- Long side wall of an oil-filled transformer tank, and part of its cooler.
- Datum: the tank's middle, and the inner face of its floor. The tank is 1320 long.
- Below, the wall meets a floor trough whose side has its inner face 240 from the middle and ends 110 up.
- Above, it meets a rim with its inner face also at 240, from 990 up. End walls join it at both ends.
- Nothing may stand further than 437 from the middle: the transformer rolls out between posts.
- It must shed 2.6 kW into still air, at about 300 W/m².
- The tank has no expansion vessel. Warming by 60 K swells the oil, and this wall should take up about 8.5 litres by flexing.
- Hot mineral oil inside, dusty air up to 40 °C outside. A relief valve opens at 35 kPa.
- 400 a year.

2600 W at 300 W/m² needs 8.7 m², while a flat wall of this size offers about 1.2 m². So the wall is corrugated from one coil of 1.2 mm DC01 into deep hollow fins. Only their ends need welding, and the steel is soft enough for the tight folds.

- **28 fins, 180 deep and 850 high:** 28 × 2 × 0.18 × 0.85 = 8.6 m², and the plain strips between the fins add the rest. Their tips stand 420 mm from the tank's middle, 17 mm inside the limit.
- **Pitch, 45 mm:** 6 mm inside each fin for oil to sink, and 36.6 mm between fins for air to rise.
- **Thin sheet:** it lets the fins breathe. 8.5 litres over 28 fins is 0.3 litres each, and 0.3 / (0.18 × 0.85) means that their faces part by about 2 mm.
- **Height, 900 mm:** the sheet laps trough and rim by 10 mm each. The fins stop 25 mm from its edges, which leaves 15 mm beside each lap for the welding torch.

The part in build123d (millimetres):

```python
"""Long fin wall.

x runs along the tank from its middle. y = 0 is the wall's inner face, 238.8 from the tank's middle; the fins point outward, along +Y.
z = 0 is the sheet's lower edge, 100 above the inner face of the tank's floor.
"""

from build123d import *

TANK_L = 1320
TANK_H = 1050
SKIRT = 110
LAP = 10
FIN_T = 1.2
FIN_GAP = 6
FIN_DEPTH = 180
FIN_PITCH = 45
FIN_RIM = 25
LONG_FINS = 28
RIM = 60
FIN_WALL_H = TANK_H - RIM - SKIRT + 2 * LAP
UP = (0, 0, 1)
RIGHT = (1, 0, 0)
IN = (0, 1, 0)
CUT = Mode.SUBTRACT


def about(size, middle=0):
    return middle - size / 2, middle + size / 2


def row(count, pitch, middle=0):
    return [middle + (i - (count - 1) / 2) * pitch for i in range(count)]


def grid(us, vs):
    return [(u, v) for u in us for v in vs]


def plane(axis, at):
    """Square to an axis. Sketches on it are in (y, z), (x, z) or (x, y)."""
    return {"X": Plane.YZ.offset(at), "Y": Plane.XZ.offset(-at), "Z": Plane.XY.offset(at)}[axis]


def prism(sketch, axis, span, mode=Mode.ADD):
    """Extrudes a sketch over a span of an axis."""
    extrude(plane(axis, min(span)) * sketch, amount=max(span) - min(span), dir={"X": RIGHT, "Y": IN, "Z": UP}[axis], mode=mode)


def rectangles(w, h, spots=((0, 0),), r=0):
    with BuildSketch() as s:
        with Locations(*spots):
            RectangleRounded(w, h, r) if r else Rectangle(w, h)
    return s.sketch


def block(x, y, z, mode=Mode.ADD):
    with Locations((min(x), min(y), min(z))):
        Box(max(x) - min(x), max(y) - min(y), max(z) - min(z), align=Align.MIN, mode=mode)


length = TANK_L
count = LONG_FINS

spots = grid(row(count, FIN_PITCH), [FIN_WALL_H / 2])
with BuildPart() as p:
    block(about(length), (0, FIN_T), (0, FIN_WALL_H))
    prism(rectangles(FIN_GAP + 2 * FIN_T, FIN_WALL_H - 2 * FIN_RIM, spots), "Y", (0, FIN_T + FIN_DEPTH))
    prism(rectangles(FIN_GAP, FIN_WALL_H - 2 * FIN_RIM - 2 * FIN_T, spots), "Y", (0, FIN_DEPTH), CUT)

result = p.part
```
